This link joins shoulder and elbow of a welding robot. It stands to the right of the mid-plane, in which the forearm moves. Sizes run from the lower axis and the mid-plane.
- Lower joint: output 130 mm across, ending 122 mm to the right. Ten M10 bolts come through it on an 88 mm circle, with two 10 mm pins at top and bottom.
- Upper joint, 840 mm up: output 92 mm across, ending 94 mm to the right, with ten M8 bolts on 62 mm.
- Round each output the joint's case turns against the link: the lower one 164 mm across, ending 118 mm to the right, the upper one 112 mm across, ending 90 mm to the right.
- More than 120 mm from the upper axis, a drum sweeps past up to 95 mm from the mid-plane.
- 20 mm stop pins: one 121 mm from the lower axis, 60° up from the rear, taking 16 kN; one 94 mm below the upper axis, taking 6.5 kN.
- Two cable clamps at the back, 212 and 714 mm up.
- Peak torques: 1,960 N m bending, 1,900 N m twist, both reversing.
- 100 a year; no pressure dies.

Twist decides the shape, since an open section would wind up under 1,900 N m. I cast a closed box in iron round one sand core, with walls of about 7 mm. At the narrow neck under the elbow the walls enclose some 6,700 mm², so 1,900 N m gives 1.9 × 10⁶ / (2 × 6,700 × 7) = 20 MPa.

The side toward the mid-plane is nearly flat, for the drum. The outside is domed, and the link bows back by 114 mm at mid-height. Two 40 mm holes in the flat side, and one through the middle of each hub, hold the core and let the sand out.

Each hub has a wall 22 or 23 mm thick, threaded right through. A recess 3 mm deep centres it on its joint. The lower pins enter radial slots, 10.16 × 11.16 mm, so they cannot fight that centring.

The stop pins sit 20 mm deep in bosses cast solid. Pads at the back, each with two M5 threads, take the cable clamps.

CAD program (CadQuery, mm):

```python
"""Upper arm."""

import math
import cadquery as cq

ACROSS = cq.Plane.named("YZ")


def polar(r, angle, centre=(0, 0)):
    return centre[0] + r * math.cos(math.radians(angle)), centre[1] + r * math.sin(math.radians(angle))


def ring_of(circle, count, first=0):
    return [polar(circle / 2, first + 360 * k / count) for k in range(count)]


def oblong(width, height, corner):
    return cq.Sketch().rect(width, height).vertices().fillet(corner)


def on(at, z=0, spot=(0, 0), flip=False):
    """The plane z above a spot of another; flipped, it looks back."""
    return cq.Plane(at.location * cq.Location((*spot, z)) * cq.Location((0, 0, 0), (1, 0, 0), 180 * flip))


def rod(at, d, z0, z1, spots=((0, 0),)):
    """Extrudes circles from z0 to z1."""
    return cq.Workplane(on(at, z0)).pushPoints(list(spots)).circle(d / 2).extrude(z1 - z0)


def spun(at, profile):
    """Revolves a profile of (radius, z) about a plane's normal."""
    side = cq.Plane(at.origin, at.xDir, -at.yDir)
    return cq.Workplane(side).polyline(profile).close().revolve(360, (0, 0, 0), (0, 1, 0))


def bore(at, d, depth):
    """A bore under a face, with a lead-in."""
    return spun(at, [(0, 0), (d / 2 + LEAD_IN, 0), (d / 2, -LEAD_IN), (d / 2, -depth), (0, -depth)])


def thread_depth(d, length, grip):
    return math.ceil(length - grip + 2 * PITCH[d])


def section(x, y0, y1, inner, outer):
    """The upper arm's outline: two half superellipses that lean in from the parting by the draft."""
    y, half, edges = (y0 + y1) / 2, (y1 - y0) / 2, []
    for high, power in zip((outer, inner), ARM_FULLNESS):
        lean = math.tan(math.radians(ARM_DRAFT)) * abs(high)
        turns = [k * math.pi / 400 for k in range(401)]
        rise = [abs(math.sin(t)) ** (2 / power) if 0 < k < 400 else 0 for k, t in enumerate(turns)]
        fine = [cq.Vector(x, y + (half - lean * r) * math.copysign(abs(math.cos(t)) ** (2 / power), math.cos(t)), high * r) for t, r in zip(turns, rise)]
        run = [0]
        for a, b in zip(fine, fine[1:]):
            run.append(run[-1] + (b - a).Length)
        points = [fine[0]]
        for k in range(1, 12):
            s = run[-1] * k / 12
            i = sum(r <= s for r in run) - 1
            points.append(fine[i] + (fine[i + 1] - fine[i]) * ((s - run[i]) / (run[i + 1] - run[i])))
        points.append(fine[-1])
        ways = [cq.Vector(0, -lean, way * high).normalized() * (run[-1] / 12) for way in (1, -1)]
        edges.append(cq.Edge.makeSpline(points, tangents=ways, parameters=list(range(13)), scale=False))
    return cq.Wire.assembleEdges(edges)


def domed(row, depth):
    """Rows that close an end over depth."""
    x, y0, y1, inner, outer = row
    y, half = (y0 + y1) / 2, (y1 - y0) / 2
    return [(x + depth * math.sqrt(1 - f * f), y - half * f, y + half * f, inner * f, outer * f) for f in (0.12, 0.2, 0.3, 0.4, 0.5, 0.6, 0.7, 0.8, 0.87, 0.93, 0.97, 0.99)]


def even(rows, count=48):
    """Rows at even steps, on curves that pass through the given ones and never overshoot them."""
    steps = [math.hypot(b[0] - a[0], max(abs(v - u) for u, v in zip(a[1:], b[1:]))) for a, b in zip(rows, rows[1:])]
    rates = [[(v - u) / h for u, v in zip(a, b)] for a, b, h in zip(rows, rows[1:], steps)]
    slopes = [rates[0], *([2 * p * q / (p + q) if p * q > 0 else 0 for p, q in zip(a, b)] for a, b in zip(rates, rates[1:])), rates[-1]]
    for i in range(count):
        s, k = i * sum(steps) / (count - 1), 0
        while k < len(steps) - 1 and s > steps[k]:
            s, k = s - steps[k], k + 1
        t, h = s / steps[k], steps[k]
        yield [(1 + 2 * t) * (1 - t) ** 2 * a + t * (1 - t) ** 2 * h * p + t * t * (3 - 2 * t) * b + t * t * (t - 1) * h * q for a, b, p, q in zip(rows[k], rows[k + 1], slopes[k], slopes[k + 1])]


def sculpted(at, rows):
    """A smooth solid through rows, with a round end at the first and the last."""
    first, last = rows[0], rows[-1]
    rows = domed(first, (first[1] - first[2]) / 2) + rows + domed(last, (last[2] - last[1]) / 2)[::-1]
    return cq.Workplane(obj=cq.Solid.makeLoft([section(*row).moved(at.location) for row in even(rows)]))


PITCH = {3: 0.5, 4: 0.7, 5: 0.8, 6: 1, 8: 1.25, 10: 1.5, 12: 1.75}  # ISO 261
LEAD_IN = 0.5
EASY = 0.16
DOWEL_FLOAT = 0.5  # of a dowel along its slot, each way

UPPER_ARM = 840
STOP_BUFFER = (20, 28, 22)
J2_STOP, J3_STOP = (121, 60), (94, 270)  # on the upper arm: radius, angle
J2_OUTPUT = 130
J2_DOWELS, J2_DOWEL = ring_of(88, 2, 90), (10, 24)  # from the carrier into slots in the arm; they back up the friction of its bolts
J2_ARM_BOLTS = (ring_of(88, 10), 10)  # spots, thread
ARM_SIDE, ARM_LEAN, ARM_DRAFT, ARM_FULLNESS, ARM_WALL = -127, 1.5, 2, (2.2, 3), 7
ARM_PARTING = cq.Plane(cq.Location((ARM_SIDE, 0, 0), (0, 1, 0), ARM_LEAN - 90))
ARM_ROWS = [(0, -87, 87, -14, 72), (100, -24, 130, -14, 74), (200, 24, 164, -14, 88), (300, 44, 177, -14, 94), (400, 48, 180, -14, 96),
            (500, 44, 174, -14, 95), (600, 28, 156, -11, 86), (700, -2, 123, -11, 71), (770, -35, 92, -14, 61), (840, -67, 67, -14, 52)]  # height, front, back, inner, outer
ARM_HUBS = [(0, 168, -119, -145), (UPPER_ARM, 129, -91, -116)]  # height, diameter, face, back of the wall
HUB_RECESS, HUB_CORES, TURRET_SWEEP = 3, (56, 38), 200
J2_DOWEL_DEPTH = J2_DOWEL[1] / 2 + 1  # the pilot alone centres the arm
CORE_HOLES, CORE_HOLE, CORE_FACE = [(108, 280), (108, 500)], 40, -98
ARM_NIPPLES = [((0, UPPER_ARM - 6), 56, -161), ((0, -22), 30, -200)]
ARM_PORT = (10, 16)  # thread, wall
STAND_OFFS = [(-130, 173, 212), (-118, 124, 714)]  # pads on the arm's back
STAND_OFF = (-75, 11, 24, 36)
STAND_OFF_PAD = (22, 40)
STAND_OFF_CAP = 3
STAND_OFF_AT = [cq.Plane(spot, (1, 0, 0), (0, 1, 0)) for spot in STAND_OFFS]
STAND_OFF_SCREWS = [(0, -10), (0, 10)]
STOP_AT = [on(ACROSS, -108, polar(*J2_STOP)), on(ACROSS, -84, polar(*J3_STOP, (0, UPPER_ARM)))]
STOP_BOSS, STOP_ROOT, STOP_SEAT = 34, 46, (STOP_BUFFER[0], 20)  # the pin in its seat takes shear and bending, 280 MPa at J2's peak torque
J3_OUTPUT = 92
J3_HUB = 140
J3_ARM_BOLTS = (ring_of(62, 10), 8)


def boss(at, d, depth, draft=4):
    """A drafted boss under a face."""
    return spun(at, [(0, 0), (d / 2, 0), (d / 2 + depth * math.tan(math.radians(draft)), -depth), (0, -depth)])


def arm_skin():
    skin = sculpted(ARM_PARTING, ARM_ROWS)
    for height, d, face, _ in ARM_HUBS:
        skin = skin.union(boss(on(ACROSS, face, (0, height)), d, 15 if height else 10))
    for spot, d, face in ARM_NIPPLES:
        skin = skin.union(boss(on(ACROSS, face, spot, flip=True), d, 20, 8))
    for spot in CORE_HOLES:
        skin = skin.union(boss(on(ACROSS, CORE_FACE, spot), CORE_HOLE + 14, 12, 20))
    for at in STOP_AT:
        skin = skin.union(boss(at, STOP_BOSS, 18))
    width, height = STAND_OFF_PAD
    top = oblong(width, height, 5)
    root = oblong(width + 4, height + 6, 5).moved(cq.Location((-2, 0, -32)))
    for at in STAND_OFF_AT:
        skin = skin.union(cq.Workplane(at).placeSketch(top, root).loft(ruled=True))
    return skin


def arm_room():
    room = sculpted(ARM_PARTING, [(x, y0 + ARM_WALL + 1, y1 - ARM_WALL - 1, inner + ARM_WALL, outer - ARM_WALL) for x, y0, y1, inner, outer in ARM_ROWS])
    for (height, d, face, back), hole in zip(ARM_HUBS, HUB_CORES):
        room = room.cut(spun(on(ACROSS, 0, (0, height)), [(0, back), (0.35 * d, back), (0.72 * d, face), (0.72 * d, face + 20), (0, face + 20)]))
        room = room.union(rod(ACROSS, hole, back - 2, face + 20, [(0, height)]))
    for at in STAND_OFF_AT:
        room = room.cut(cq.Workplane(on(at, -18, (10.5, 0))).placeSketch(oblong(39, 38, 5)).extrude(18))
    for at in STOP_AT:
        room = room.cut(rod(at, STOP_BOSS, -STOP_ROOT, 0))
    return room.union(rod(ACROSS, CORE_HOLE - 5, ARM_SIDE, CORE_FACE + 10, CORE_HOLES))


arm = arm_skin().cut(arm_room())

for (height, d, face, back), output, (spots, screw), sweep in zip(ARM_HUBS, (J2_OUTPUT, J3_OUTPUT), (J2_ARM_BOLTS, J3_ARM_BOLTS), (TURRET_SWEEP, J3_HUB)):
    hub = on(ACROSS, face, (0, height))
    arm = arm.cut(rod(hub, sweep, 0, 15))
    arm = arm.cut(bore(hub, output, HUB_RECESS))
    arm = arm.cut(rod(hub, screw, back - face, -HUB_RECESS, spots))

slot = J2_DOWEL[0] + EASY
arm = arm.cut(
    cq.Workplane(on(ACROSS, ARM_HUBS[0][2] - HUB_RECESS))
    .pushPoints(J2_DOWELS)
    .slot2D(slot + 2 * DOWEL_FLOAT, slot, 90)
    .extrude(-J2_DOWEL_DEPTH)
)

for spot in CORE_HOLES:
    arm = arm.cut(bore(on(ACROSS, CORE_FACE, spot), CORE_HOLE, 20))
for at in STOP_AT:
    arm = arm.cut(bore(at, *STOP_SEAT))
for spot, _, face in ARM_NIPPLES:
    arm = arm.cut(rod(on(ACROSS, face, spot, flip=True), ARM_PORT[0], -ARM_PORT[1], 0))
for at in STOP_AT:
    arm = arm.cut(rod(on(at, -STOP_SEAT[1]), 8, -thread_depth(8, 50, STOP_SEAT[1] + 16), 0))
for at in STAND_OFF_AT:
    arm = arm.cut(cq.Workplane(at).placeSketch(oblong(30, 46, 5)).extrude(3))
    arm = arm.cut(rod(at, 5, -thread_depth(5, 35, STAND_OFF[2] + STAND_OFF_CAP), 0, STAND_OFF_SCREWS))

result = arm
```
